- Keeps pumped solvent apart from the silicone oil in a pulsation damper, while passing the pressure on. The 3 ml of oil acts as the spring.
- Datum: the flat floor of a round recess, 26 mm across. The damper's cap is screwed down until its face stands 0.41 mm above that floor.
- On the same axis, both floor and cap are open over a diameter of 20 mm.
- The rim has to seal by itself; there is no other gasket.
- Up to 400 bar, nearly equal on both sides. From zero to full pressure the oil gives way by an estimated 110 µl, and the membrane has to follow.
- Solvent side: water, methanol and acetonitrile in any ratio.
- Yearly need: 1,500.

Because the oil backs the membrane, it has to be tight and yielding but hardly strong. PTFE resists all three solvents and the oil, and is soft enough to be its own gasket.

The disc is 0.5 mm thick. The cap leaves 0.41 mm, so the rim is squeezed by 0.09 mm, or 18 %, over a ring (25.8 - 20) / 2 = 2.9 mm wide. PTFE creeps under such a load. Here the recess wall stands only 0.1 mm outside the 25.8 mm disc, so the rim cannot keep flowing outward and lose its grip. The same 0.1 mm lets the disc drop in flat.

In the middle, 110 µl over 314 mm² is an average movement of 0.35 mm, which a flat sheet follows without moulded folds.

Laser cutting from sheet needs no tool. There are no holes, and either face may lie up.

The part in build123d (millimetres):

```python
"""Damper membrane."""

from build123d import *

MEMBRANE = 0.5
MEMBRANE_D = 26
ADD, CUT = Mode.ADD, Mode.SUBTRACT


def at_z(z):
    return Plane.XY.offset(z)


def drawn(sketch, plane, depth, taper=0, mode=ADD, cove=0):
    """Extrudes a sketch; its walls lean inward by taper, and cove rounds all corners beyond the sketch."""
    way = plane.z_dir * sum(plane.z_dir) * (1 if depth > 0 else -1)
    solids = extrude(sketch.sketch, abs(depth), dir=way, clean=False, mode=Mode.PRIVATE).solids()
    if taper:
        solids = [solid.draft(solid.faces().sort_by(Axis(plane.origin, way))[1:-1], Plane(origin=plane.origin, z_dir=way), taper) for solid in solids]
    if cove:
        solids = [solid.fillet(cove, solid.edges() - solid.edges().group_by(Axis(plane.origin, way))[0]) for solid in solids]
    return add(solids, mode=mode)


def boss(plane, d, depth, at=((0, 0),), taper=0, mode=ADD):
    with BuildSketch(plane) as sketch:
        with Locations(*at):
            Circle(d / 2)
    drawn(sketch, plane, depth, taper, mode)


def holes(*sizes, **more):
    boss(*sizes, mode=CUT, **more)


d = MEMBRANE_D - 0.2
bore = 0
length = MEMBRANE

with BuildPart() as ring:
    boss(at_z(0), d, length)
    if bore:
        holes(at_z(0), bore, length)

result = ring.part
```
